At the front of the robot two brass studs meet the sprung contacts of a charging dock: up to 58.8 V, 20 A. Something has to hold them on the steel base plate and insulate them from it.

Datum: the robot's centre on the plate's top, x forward. The studs' axes run along x, at y = ±48 and 15 above the plate. Each has an 18 mm head, 4 thick, whose front must be at x = 405, and an M8 shank of 40. Two nuts and a cable lug, 15.2 in all, go on behind. The plate ends at a radius of 406 and has M5 threads at (389, ±20). The nose cover leaves a notch 138 wide and 35 high. The dock pushes with a few tens of newtons, thousands of times, and floor dust gets everywhere. We'll need 300 a year.

Acetal insulates, takes up hardly any water and mills cleanly, so one solid block can be both holder and insulator. For 300 a year a mould isn't worth it.

The block is 136 wide and 33 high, which leaves 1 mm at each side of the notch and 2 above. Its front follows the plate's radius of 406, and its back is flat at x = 378.

The studs' heads seat at x = 401, in recesses of 18.5, so their fronts come to 405 and stand about 2 proud of the curved face. From seat to back is 23 mm. Of the 40 mm shank that leaves 17 for nuts and lug, which need 15.2. The push of the dock goes from the head straight into the block.

Two 5.5 mm holes run down through the full height for the M5 screws. They lie between the studs, over 19 mm of plastic away from the recesses. The cutter comes from three sides: top, underside and front.

The model, in build123d:

```python
"""Charge block."""

from build123d import *

LOW = (Align.CENTER, Align.CENTER, Align.MIN)
SIDES = (1, -1)
CLEAR = {3: 3.4, 4: 4.5, 5: 5.5, 6: 6.6, 8: 9, 10: 11}
HEM_Z = 24
CREASE_Z = 196
SKIRT = [(HEM_Z, 407, 334, 118), (CREASE_Z, 399, 326, 110)]
CHARGE_W, CHARGE_H, CHARGE_X, CONTACT_Y, CONTACT_Z = 136, 34, 378, 48, 38
BASE_Z, PLATE = 15, 8
FLOOR = BASE_Z + PLATE
CHARGE_SCREWS, CONTACT_D, CONTACT_SHANK, CONTACT_X = [(389, 20), (389, -20)], 18, 8, 401


def bores(groups, depth=None):
    """Holes along z: pairs of places and a diameter."""
    tools = [Pos(p) * Cylinder(d / 2, 2 * (depth or 500), mode=Mode.PRIVATE) for places, d in groups for p in places]
    return Compound(tools)


def charge_outline():
    with BuildSketch() as outline:
        Circle(SKIRT[0][1] - 1)
        with Locations((CHARGE_X, 0)):
            Rectangle(100, CHARGE_W, align=(Align.MIN, Align.CENTER), mode=Mode.INTERSECT)
        fillet(outline.vertices(), 3)
    return outline.sketch


CONTACTS_AT = [Pos(CONTACT_X, s * CONTACT_Y, CONTACT_Z - FLOOR) * Rot(0, 90, 0) for s in SIDES]

with BuildPart() as block:
    extrude(charge_outline(), CHARGE_H - 1)
    add(bores([(CHARGE_SCREWS, CLEAR[5])]), mode=Mode.SUBTRACT)
    with Locations(CONTACTS_AT):
        Hole(CONTACT_SHANK / 2 + 0.1, 40)
        Cylinder(CONTACT_D / 2 + 0.25, 10, align=LOW, mode=Mode.SUBTRACT)

result = block.part
```
